- This part joins the floor of a vacuum vessel to the flange that carries the refrigerator below it.
- Datum: the floor's top face, on the vessel's axis.
- Floor: 10 mm thick, with an 89.3 mm through hole.
- Flange below: a socket of 89.3 mm, 3 mm deep, its bottom 136 mm under the datum. Floor and flange are stainless steel 304.
- At assembly the vessel is lowered over the refrigerator's cylinder, whose widest part above its flange, a copper disc of 82 mm, must pass through.
- Vacuum inside, 1 bar outside. The refrigerator's weight, under 350 N, hangs from it when the vessel is vented.
- Needed: 300 a year, leak-tight.

Standard 3 inch pipe, 88.9 mm outside, fits both 89.3 mm openings with 0.2 mm all round. The neck is therefore a sawn length of 304 pipe with no machining, and it has no lengthwise seam to weld in our shop.

The wall is 2 mm. That gives an 84.9 mm bore, so the 82 mm copper disc passes with 1.45 mm on each side. A 3 mm wall would leave 0.45 mm, too little for lowering a heavy vessel by hand.

Strength asks for less than this. Air pressure gives 0.1 MPa x 44.5 / 2 = 2.2 MPa of hoop stress, and the hanging weight gives 350 N / 546 mm² = 0.6 MPa.

The length is 136 mm, from the bottom of the flange's socket to the floor's top face. The pipe ends flush there, so no rim stands up inside the vessel.

The model, in OpenSCAD:

```openscad
// Neck, upright; z = 0 is its lower end, 136 mm under the floor's top face.

$fn = 192;

FLOOR_Z = 412;
FLOOR_T = 10;
FLOOR_TOP = FLOOR_Z + FLOOR_T;
NECK_FLANGE_Z = 275;
NECK_FLANGE_T = 14;
NECK_D = 88.9;
NECK_T = 2;
NECK_IN = 3;
NECK_Z = NECK_FLANGE_Z + NECK_FLANGE_T - NECK_IN;
eps = 0.01;

module boss(d, low, high) {
    translate([0, 0, low])
        cylinder(d = d, h = high - low);
}

module bore(d, low, high) {
    boss(d, low - eps, high + eps);
}

outside = NECK_D;
inside = NECK_D - 2 * NECK_T;
length = FLOOR_TOP - NECK_Z;

module ring() {
    difference() {
        boss(outside, 0, length);
        bore(inside, 0, length);
    }
}

ring();
```
